This support holds a quadcopter's camera from above and behind, softly enough to stop rotor vibration of 600 to 920 Hz. Taking the craft's centre at floor level as datum, y forward, the camera is centred at (0, 29.4, 34.5), looks 25° up, weighs 3 g and is 14 mm wide and 12.4 mm high. Two lugs on its top, at x ±5.2 and 1.6 mm wide, begin 1.2 mm ahead of its centre. Side pieces 13.7 mm apart are fixed by 2 mm thread-forming screws 8 mm above the lens axis and 0.8 mm behind the centre. The support stands on a 5 mm plastic lug, top at (0, 18.03, 16.4), with a 1.6 mm hole. Below the lug a post tapped M1.4 can be turned from underneath, but no driver reaches from above. The battery strap comes forward to y 14.5. Soft plastics cannot be printed here. Yearly need: 1,500.

Softness decides the material: TPU, which this shop has to mould. A bar 13.7 mm wide, 4.2 mm deep and 3.75 mm high lies on the camera, 0.15 mm inside its outline so that it presses. The camera's lugs stop against the bar's front face, and a 6.4 mm wide lip reaches 1.8 mm forward between them. A 1.6 mm hole through the bar takes the side screws.

A band 1 mm thick and 4.5 mm wide curves back and down to the lug. It keeps its rear face at about y 15, just clear of the strap.

The band arches over the foot, so a screw there could never be driven. I mould the foot round an M1.4 x 6 screw with a hexagon head 3 mm across flats. The flats stop it from turning while the post is run up from below. The foot is 5.2 mm across and 3.2 mm high, with 1.1 mm of TPU above and below the head.

CAD program (FreeCAD, mm):

```python
"""Camera tongue. The bar over the camera, with a band down to the front board lug. Its foot is moulded round the head of the front stack screw."""

from math import cos, pi, radians, sin, sqrt, tan
import FreeCAD as App
import Part
from FreeCAD import Vector

DRAFT = 1
STACK_SQUARE = 25.5  # standard whoop board pattern, turned 45 degrees
STACK_R = STACK_SQUARE / sqrt(2)
M14 = 1.4
M2_PILOT = 1.6
COVER_BOSS_H = 2.9
GROMMET_H = 3
GROMMET_SQUEEZE = 0.2  # of each lip
GROMMET_ROOM = GROMMET_H - 2 * GROMMET_SQUEEZE
POST_BODY = 6.5
POST_PILOT = 0.4
POST_NECK = GROMMET_ROOM + POST_PILOT
POST_L = POST_BODY + 2 * POST_NECK
POST_Z = COVER_BOSS_H - POST_PILOT
LUG_Z = POST_Z + POST_L - POST_PILOT
LUG_T = 1.8
CAMERA_TILT = 25
CAMERA_AT = App.Placement(Vector(0, 29.4, 34.5), App.Rotation(Vector(1, 0, 0), CAMERA_TILT))
CAMERA_W = 14
CAMERA_H = 12.4
CRADLE_H, CRADLE_BACK, CRADLE_FRONT = 19.6, -3, 1.2
CRADLE_GRIP = 0.3  # the window between bars and cheeks is so much smaller than the camera
CRADLE_W, WINDOW_H = CAMERA_W - CRADLE_GRIP, CAMERA_H - CRADLE_GRIP
CLIP = (6.4, 1.8, 1)
SIDE_SCREW_Y, SIDE_SCREW_Z = -0.8, 8
BAND_T, BAND_W = 1, 4.5  # the mount's bands
FOOT_D, FOOT_T = 5.2, 1.1  # and their feet
HEX_AF, HEX_H = 3, 1  # head of the front stack screw, which is moulded into the tongue's foot
TONGUE = [(23.4, 41.8), (19.4, 39.7), (16.7, 35.9), (15.7, 29.5), (15.7, 23.5), (15.9, 17.6)]


def section(x, y0, y1, z0, z1, r):
    """A rectangle across the x axis, with corners of radius r."""
    if r == 0:
        return Part.makePolygon([Vector(x, y0, z0), Vector(x, y1, z0), Vector(x, y1, z1), Vector(x, y0, z1), Vector(x, y0, z0)])
    m = r * (1 - sqrt(0.5))
    return Part.Wire([
        Part.LineSegment(Vector(x, y0 + r, z0), Vector(x, y1 - r, z0)).toShape(),
        Part.Arc(Vector(x, y1 - r, z0), Vector(x, y1 - m, z0 + m), Vector(x, y1, z0 + r)).toShape(),
        Part.LineSegment(Vector(x, y1, z0 + r), Vector(x, y1, z1 - r)).toShape(),
        Part.Arc(Vector(x, y1, z1 - r), Vector(x, y1 - m, z1 - m), Vector(x, y1 - r, z1)).toShape(),
        Part.LineSegment(Vector(x, y1 - r, z1), Vector(x, y0 + r, z1)).toShape(),
        Part.Arc(Vector(x, y0 + r, z1), Vector(x, y0 + m, z1 - m), Vector(x, y0, z1 - r)).toShape(),
        Part.LineSegment(Vector(x, y0, z1 - r), Vector(x, y0, z0 + r)).toShape(),
        Part.Arc(Vector(x, y0, z0 + r), Vector(x, y0 + m, z0 + m), Vector(x, y0 + r, z0)).toShape(),
    ])


def drafted_bar(width, y0, y1, z0, z1, r=0):
    """A bar along x, drafted from the centre plane to both ends."""
    inset = width / 2 * tan(radians(DRAFT))
    end = (y0 + inset, y1 - inset, z0 + inset, z1 - inset, r - inset if r else 0)
    return Part.makeLoft([section(-width / 2, *end), section(0, y0, y1, z0, z1, r), section(width / 2, *end)], True, True)


def band(points, tangents):
    """A band of the mount, bent in the centre plane."""
    start, end = [Vector(0, *t).normalize() for t in tangents]
    curve = Part.BSplineCurve()
    curve.interpolate(Points=[Vector(0, *p) for p in points], InitialTangent=start, FinalTangent=end)
    path = curve.toShape()
    params = [curve.parameterAtDistance(curve.length() * k / 12, curve.FirstParameter) for k in range(13)]
    outer, inner = [[path.valueAt(u) + path.tangentAt(u).cross(Vector(way * BAND_T / 2, 0, 0)) for u in params] for way in (1, -1)]
    outer_curve, inner_curve = Part.BSplineCurve(), Part.BSplineCurve()
    outer_curve.interpolate(outer)
    inner_curve.interpolate(inner)
    profile = Part.Face(Part.Wire([
        outer_curve.toShape(),
        Part.LineSegment(outer[-1], inner[-1]).toShape(),
        inner_curve.toShape(),
        Part.LineSegment(inner[0], outer[0]).toShape(),
    ]))
    return profile.translated(Vector(-BAND_W / 2, 0, 0)).extrude(Vector(BAND_W, 0, 0))


def make_front_stack_screw():
    d, length = FRONT_STACK_SCREW
    corner_r = HEX_AF / 2 / cos(pi / 6)
    corners = [Vector(corner_r * cos(k * pi / 3), corner_r * sin(k * pi / 3), 0) for k in range(6)]
    head = Part.Face(Part.makePolygon(corners + corners[:1])).extrude(Vector(0, 0, HEX_H))
    shaft = Part.makeCylinder(d / 2, length - 0.2, Vector(0, 0, 0.2 - length))
    tip = Part.makeCone(d / 2 - 0.2, d / 2, 0.2, Vector(0, 0, -length))
    return head.fuse([shaft, tip]).removeSplitter()


FRONT_STACK_SCREW = (M14, 6)

back = (-cos(radians(CAMERA_TILT)), -sin(radians(CAMERA_TILT)))

# The bar over the camera and its clip, in the camera's frame
cradle_bar = drafted_bar(CRADLE_W, CRADLE_BACK, CRADLE_FRONT, WINDOW_H / 2, CRADLE_H / 2, 0.5)
clip = drafted_bar(CLIP[0], CRADLE_FRONT - CLIP[1], CRADLE_FRONT + CLIP[1], CAMERA_H / 2, CAMERA_H / 2 + CLIP[2])
side_hole = Part.makeCylinder(M2_PILOT / 2, 2 * CAMERA_W, Vector(-CAMERA_W, SIDE_SCREW_Y, SIDE_SCREW_Z), Vector(1, 0, 0))
cradle_bar, clip, side_hole = [s.transformed(CAMERA_AT.toMatrix()) for s in (cradle_bar, clip, side_hole)]

tongue = band(TONGUE, [back, (0.05, -1)])
foot = Part.makeCylinder(FOOT_D / 2, 2 * FOOT_T + HEX_H, Vector(0, STACK_R, LUG_Z + LUG_T))
screw = make_front_stack_screw().translated(Vector(0, STACK_R, LUG_Z + LUG_T + FOOT_T))

part = cradle_bar.fuse([clip, tongue, foot]).removeSplitter()
result = part.cut(screw).cut(side_hole)
Part.show(result)
```
